Under a camera drone, a stabilised camera hangs on four rubber balls, and this part joins the camera coupling's socket to their lower ends. Measured from the socket's axis, the balls stand at (±26, ±25) mm, each with a neck 8 mm across and 1.5 mm long; the socket, 44.4 mm across with a 22 mm wide block squared off at y = -22.2, comes up through the part and takes M2.5 screws from above at (±17.7, ±17.7), while a straight key must reach four M3 screws with 5.5 mm heads, higher up at (±12, ±31.5), and a safety tie is looped on at x = 0 on both y sides. The worst pull is 62 N downward, shared by the balls, in dust and dry weather; 1,000 a year.

Everything here is an outline in one plane, so it is laser-cut from 6061-T6 sheet, tumbled and anodised. The balls' necks fix the thickness at 1.5 mm.

The plate is an octagon of 78 x 84 mm with rounded corners. Each ball has an 8 mm eye, opened to the edge by a 3 mm slit. The socket's opening follows its outline with 0.2 mm all round.

Two slots 6.5 mm wide, one under each pair of M3 screws, pass heads and key together. Notches 4 mm wide and 5 deep hold the tie. Two curved slots at the sides only save weight.

Each corner carries 62/4 = 15.5 N from socket screw to eye, 11 mm away. The narrowest metal there, between the slots, is 22 mm wide: 6 x 15.5 x 11 / (22 x 1.5²) = 21 MPa, far below the alloy's yield.

The part in build123d (millimetres):

```python
"""Lower plate."""

from math import cos, radians, sin
from build123d import *

CUT = Mode.SUBTRACT
CLEAR = {1.6: 1.8, 2: 2.2, 2.5: 2.7}
PLATE_T = 1.5
PLATE_HALF = (39, 42)
PLATE_FLAT = 22.5  # half of each straight side
PLATE_CORNER_R = 14
BALL_SPAN = (52, 50)
BALL_D, BALL_NECK_D, BALL_SLIT = 12.6, 8, 3
AIRFRAME_SPAN = (24, 63)
TIE_NOTCH = (4, 5)
PLATE_SLOT = (30, 28, 8)  # lightening slots in the lower plate: radius, span in degrees, width
DRIVER_SLOT_W = 6.5  # in the lower plate, under the airframe's screws: it passes their heads and a straight key
SOCKET_R = 22.2
EAR_SPAN = 35.4
BLOCK_W = 22


def polar(radius, *angles):
    return [(radius * cos(radians(a)), radius * sin(radians(a))) for a in angles]


def corners(span_x, span_y=None):
    return [(i * span_x / 2, j * (span_y or span_x) / 2) for i, j in ((1, 1), (-1, 1), (-1, -1), (1, -1))]


def pair(x, y):
    return [(x, y), (x, -y)]


def arc_slot(radius, start, end, width):
    with BuildSketch() as sketch:
        SlotArc(Edge.make_three_point_arc(*polar(radius, start, (start + end) / 2, end)), width)
    return sketch.sketch


def holes(points, d, z0, z1, on=Location()):
    add([on * Solid.make_cylinder(d / 2, abs(z1 - z0), Plane((x, y, min(z0, z1)))) for x, y in points], mode=CUT)


def plate_outline():
    """An octagon with a slit eye for each ball and two notches for the installer's safety tie."""
    half_x, half_y = PLATE_HALF
    with BuildSketch() as sketch:
        quarter = [(half_x, PLATE_FLAT), (PLATE_FLAT, half_y)]
        half = quarter + [(-x, y) for x, y in quarter[::-1]]
        Polygon(*half, *[(-x, -y) for x, y in half], align=None)
        fillet(sketch.vertices(), PLATE_CORNER_R)
        with Locations(*pair(0, half_y)):
            RectangleRounded(TIE_NOTCH[0], 2 * TIE_NOTCH[1], 1, mode=CUT)
        for turn, eye in zip((45, 135, 225, 315), corners(*BALL_SPAN)):
            with Locations(Pos(*eye) * Rot(0, 0, turn)):
                Circle(BALL_NECK_D / 2, mode=CUT)
                Rectangle(BALL_D, BALL_SLIT, align=(Align.MIN, Align.CENTER), mode=CUT)
    return sketch.sketch


def socket_outline(play=0.0):
    with BuildSketch() as sketch:
        Circle(SOCKET_R + play)
        Rectangle(BLOCK_W + 2 * play, SOCKET_R + play, align=(Align.CENTER, Align.MAX))
        fillet(sketch.vertices().group_by(Axis.Y)[1], 1.6)
    return sketch.sketch


with BuildPart() as plate:
    extrude(plate_outline(), PLATE_T)
    extrude(socket_outline(0.2), PLATE_T, mode=CUT)
    holes(corners(EAR_SPAN), CLEAR[2.5], 0, PLATE_T)
    for middle in (0, 180):
        extrude(arc_slot(PLATE_SLOT[0], middle - PLATE_SLOT[1] / 2, middle + PLATE_SLOT[1] / 2, PLATE_SLOT[2]), PLATE_T, mode=CUT)
    with BuildSketch():
        with Locations(*pair(0, AIRFRAME_SPAN[1] / 2)):
            SlotCenterToCenter(AIRFRAME_SPAN[0], DRIVER_SLOT_W)
    extrude(amount=PLATE_T, mode=CUT)

result = plate.part
```
